- Completes a fork joint of a robot's drive rod. It carries the pin's free end in the second ear and clamps the bearing's inner ring. It must come out again for service.
- Datum: the bearing's middle plane, on the pin's axis.
- Inner ring: 50 mm bore, end face at 14 mm.
- Pin: 50.02 mm across, ends at 46 mm, with an M12 thread 24 mm deep in its end.
- Fork ear: 60 mm bore from 42 to 72 mm, then a 90 mm recess, open outward, at least 10 mm deep.
- A washer round the pin, 62 mm inside, lies between ring and ear.
- Load: 69 kN peak across the joint, shared by both ears, reversing.
- 800 a year; the outer end is exposed to wet.

A pin pressed into both ears could not clamp the ring. So this end slides: 59.94 mm in the ear's bore, and 50.06 mm inside over the pin.

An M12 screw through the sleeve into the pin draws its nose against the inner ring. Two gaps make sure the force goes there. The flange stays 0.5 mm off the recess floor, and the sleeve's bore ends 3 mm beyond the pin.

Half the load, 34 kN, presses on 60 × 30 mm of ear with 19 MPa. The wall over the pin is 4.9 mm thick. In the short gap past the pin's end it would see at most about 80 MPa in shear, which suits 42CrMo4.

The 84 mm flange fits the recess, and a counterbore 18 mm deep sinks the screw head. Seat and bore are turned in one chucking so they run true to each other; the head follows after parting off.

CAD program (build123d, mm):

```python
"""Rod sleeve."""

import math
from build123d import *

STOCK = 3
SLIP = 0.06
ROD_PIN_D = 60
ROD_PIN_SEAT = 72
ROD_PIN_RECESS = 90
ROD_BEARING = (50, 90, 28)  # sealed spherical roller bearing 22210


def profile(points, rounded=False):
    """A face in the XZ plane through (r, z); a third number breaks that corner, by a chamfer or a radius."""
    spots = [Vector(p[0], 0, p[1]) for p in points]
    face = Face(Wire.make_polygon(spots))
    for spot, point in zip(spots, points):
        if len(point) > 2:
            corner = [face.vertices().sort_by_distance(spot)[0]]
            face = face.fillet_2d(point[2], corner) if rounded else face.chamfer_2d(point[2], point[2], corner)
    return face


def spun(points, at=Plane.XY, rounded=True):
    """A body of revolution."""
    return at * Solid.revolve(profile(points, rounded), 360, Axis.Z)


def hole_cut(hole):
    r, tip = hole.d / 2, 0 if hole.flat else hole.d / 2 * math.tan(math.radians(31))
    mouth = [(r, -hole.thread), (hole.tap / 2, -hole.thread), (hole.tap / 2, STOCK)] if hole.tap else [(r, STOCK)]
    return spun([(0, -hole.depth - tip), (r, -hole.depth), *mouth, (0, STOCK)], Plane(hole.at, z_dir=hole.way))


def cut_holes(holes):
    add([hole_cut(hole) for hole in holes], mode=Mode.SUBTRACT)


ROD_PIN_END, ROD_HEAD = -46, ROD_PIN_SEAT + 8
ROD_SLEEVE = [((ROD_BEARING[0] + SLIP) / 2, ROD_BEARING[2] / 2, 0.5), ((ROD_PIN_D - SLIP) / 2, ROD_BEARING[2] / 2, 1), ((ROD_PIN_D - SLIP) / 2, ROD_PIN_SEAT + 0.5),
              (ROD_PIN_RECESS / 2 - 3, ROD_PIN_SEAT + 0.5), (ROD_PIN_RECESS / 2 - 3, ROD_HEAD, 1), (11, ROD_HEAD), (11, ROD_HEAD - 18), (7, ROD_HEAD - 18),
              (7, 3 - ROD_PIN_END), ((ROD_BEARING[0] + SLIP) / 2, 3 - ROD_PIN_END)]
section = ROD_SLEEVE
holes = ()

with BuildPart() as piece:
    revolve(profile(section), Axis.Z)
    if holes:
        cut_holes(holes)

result = piece.part
```
